Our bath's tank runs from -20 to 200 °C inside a cabinet at about 40 °C. A 10 mm glass-felt liner (0.06 W/m K) covers it. Design the outer insulation, 2,000 a year.

Measure from the tank's centre and its flange's top face; the flange is 0.9 mm thick. The liner's outside is 181.8 × 305.8 mm and reaches 175.9 mm down, with 42.9 mm upright corners and 22.9 mm floor edges.

The insulation goes on from below, after these are in place:
- two 8 mm tubes through the rear wall, at x ±14, 19.3 mm down
- eight M4 studs with nuts at x ±92.5, y ±40 and ±120, reaching 6.5 mm down
- a 19 mm drain boss under the floor, at (55, 115).

The cabinet's sides are at x ±101.3. Screws through them end at x ±98.0, 7.8 mm down, at y -91 and 151. Screw heads stand 160.4 mm ahead of the centre, and the condenser's housing lies 186.8 mm down.

Rigid PIR foam insulates well in a thin wall but bears only about 150 °C, so its thickness has an upper limit. Take 0.03 W/m K for the foam and 10 W/m² K off its surface. With 6 mm of foam, 160 / (0.167 + 0.2 + 0.1) = 343 W/m² flows, the felt drops 57 K and the foam's inner face sits near 143 °C. With 10 mm it would reach about 156 °C.

Six millimetres also fits the cabinet: 4.5 mm stays free at each side, 1.2 mm at the tips of the side screws, and over 1 mm before the screw heads.

The jacket is moulded as one open box, so it has no seams to let damp air through to a cold tank. Every opening lies along the mould's single pull.

Three things shape the openings, the rim and the walls:
- The drain boss and the tubes leave the tank at up to 200 °C, and the flange with its studs is nearly as hot. Openings that only clear the metal would bring the foam within 1 mm of it, so 10 mm of felt is packed between them. The floor's hole is 39 mm wide. One notch in the rear wall, 56 mm wide and reaching 33.3 mm down, is open at the top and slides up past both tubes. The rim starts 16.5 mm down, 10 mm below the studs' ends; 10 mm below the flange alone, it would come within 4.4 mm of them. The nuts stand in the felt and need no notches.
- Damp air would still get in through the openings and between the rim and the flange. Once the jacket is on, all the packed felt, also that under the flange all round, is sealed over with silicone that bears 200 °C and joins the foam to the metal. It is smoothed flush with the foam, to stay clear of the side screws.
- Upright faces without draft would drag in so deep a mould, and the cabinet leaves no room to widen the top. Inside and out, they close in by 0.5° toward the floor, which is 1.5 mm over the depth from the flange's top. This presses the felt to 8.5 mm there; 160 / (0.142 + 0.2 + 0.1) = 362 W/m² then flows, and the foam's inner face sits near 149 °C, just within its limit.

The model, in build123d:

```python
"""Jacket. z = 0 is the flange's top face; the tank's centre is at x = 0, y = -30."""

from build123d import *

THIN = 0.91
T = 1.21
GASKET_GAP = 1.5
DECK_Z = 420
TANK_W = 160
TANK_L = 284
TANK_H = 165
TANK_R = 32
TANK_Y = -30
TANK_FOOT_R = 12
TANK_Z = DECK_Z - T - GASKET_GAP
STUD_END = 6.5  # the flange's studs reach so far down
LINER_T, JACKET_T = 10, 6  # glass fibre on the hot wall, foam round it
PACKING = 10  # felt between the foam and the hot metal at its openings and rim
DRAFT = 0.5
DRAIN_AT = (55, 85)
BOSS_D = 19
BOSS_L = 17
TUBE_D = 8
TAIL_X = 14
TAIL_Z = 398
SLEEVE_Y = TANK_Y + TANK_L / 2 + THIN + LINER_T + JACKET_T
DOWN = (Align.CENTER, Align.CENTER, Align.MAX)
CUT = Mode.SUBTRACT


def tank_body(more):
    """The tank's room from z = 0 down, more larger all round, closing in toward the floor by the draft."""
    with BuildPart() as body:  # drawn floor up, then turned over
        with BuildSketch():
            RectangleRounded(TANK_W + 2 * more, TANK_L + 2 * more, TANK_R + more)
        extrude(amount=TANK_H + more, taper=DRAFT)
        fillet(body.edges().group_by(Axis.Z)[-1], TANK_FOOT_R + more)
    return Pos(0, TANK_Y, 0) * Rot(180, 0, 0) * body.part


def jacket_cuts():
    """What passes through the foam, with the felt packed round it: the coil's tails and the drain."""
    r = TUBE_D / 2 + PACKING
    with BuildPart() as cuts:
        with BuildSketch(Plane.XZ):
            RectangleRounded(2 * (TAIL_X + r), 2 * (TANK_Z - TAIL_Z + r), r)
        extrude(amount=-SLEEVE_Y - 5)
        with Locations((*DRAIN_AT, 0)):
            Cylinder(BOSS_D / 2 + PACKING, TANK_H + BOSS_L + 5, align=DOWN)
    return cuts.part


inner = THIN + LINER_T
t = JACKET_T
top = STUD_END + PACKING  # the felt above the rim is sealed over with silicone

with BuildPart() as layer:
    add(tank_body(inner + t))
    add(tank_body(inner), mode=CUT)
    split(bisect_by=Plane.XY.offset(-top), keep=Keep.BOTTOM)
    add(jacket_cuts(), mode=CUT)

result = layer.part
```
